- Holds a tubular bumper to the end of a cart's chassis; two at the front, two at the rear, all alike if possible.
- Datum: the plane of the bumper's tubes, and the ground.
- Two level tubes of 19 mm, at 200 and 283 mm height, are to be carried.
- The chassis rail is 50 mm high, centred at 236 mm. It begins 145 mm behind the datum in front, and 85 mm at the rear. The stay lies flat on its upright side, and the bumper must come off with spanners: M8.
- The body's lower edge is 265 mm up at the rear, from 45 mm behind the datum. In front it is 295 mm up, from some 50 mm behind.
- Worst load: an 80 kg person stands on the bumper over one stay. Knocks at walking pace.
- Stones, salt, rain. 1,200 a year.

A flat plate on the rail's side carries both tubes in line with the knocks, and needs only laser cutting. I use 4 mm S355.

The bolts sit 175 and 235 mm behind the tubes, which lands on both the front and the rear rail, so one piece fits all four places. A person of 785 N then bends the stay with 785 × 175 = 137 N m at the first bolt. There it is 40 mm deep, less a 9 mm hole: about 130 MPa. The two bolts, 60 mm apart, share that moment with some 3 kN on the nearer one.

The top edge runs at 256 mm, 9 mm under the body at the rear and 39 mm in front. Only close to the tubes does the plate grow to reach both heights. Its front edge is hollowed to 19.2 mm at each tube, so it cups them and sets the bumper's height for welding.

The part in CadQuery (millimetres):

```python
"""Bumper stay, drawn lying flat: x runs back from the plane of the tubes, y up from the ground."""

import cadquery as cq

FLOOR_Z = 265
BUMPER_Z = (283, 421)
BUMPER_D = 19
GUARD_Z = 200
BUMPER_BOLTS = (175, 235)  # behind the plane of the tubes
RAIL = (30, 50, 2, 4)
PLATE = 4
FLOOR_T = 4
FRAME_TOP = FLOOR_Z - FLOOR_T
FRAME_Z = FRAME_TOP - RAIL[1] / 2

end = BUMPER_BOLTS[1] + 18
corners = [
    (3, GUARD_Z - 4, 0),
    (25, GUARD_Z - 4, 10),
    (70, FRAME_Z - 20, 30),
    (end, FRAME_Z - 20, 8),
    (end, FRAME_Z + 20, 8),
    (32, FRAME_Z + 20, 10),
    (18, BUMPER_Z[0] + 4, 4),
    (3, BUMPER_Z[0] + 4, 0),
]

stay = cq.Workplane("XY").polyline([(x, y) for x, y, r in corners]).close().extrude(PLATE / 2, both=True)
for x, y, r in corners:
    if r:
        stay = stay.edges(cq.selectors.NearestToPointSelector((x, y, 0))).fillet(r)

tubes = (
    cq.Workplane("XY")
    .pushPoints([(0, GUARD_Z), (0, BUMPER_Z[0])])
    .circle((BUMPER_D + 0.2) / 2)
    .extrude(PLATE, both=True)
)
bolts = (
    cq.Workplane("XY")
    .pushPoints([(y, FRAME_Z) for y in BUMPER_BOLTS])
    .circle(9 / 2)
    .extrude(PLATE, both=True)
)

result = stay.cut(tubes).cut(bolts)
```
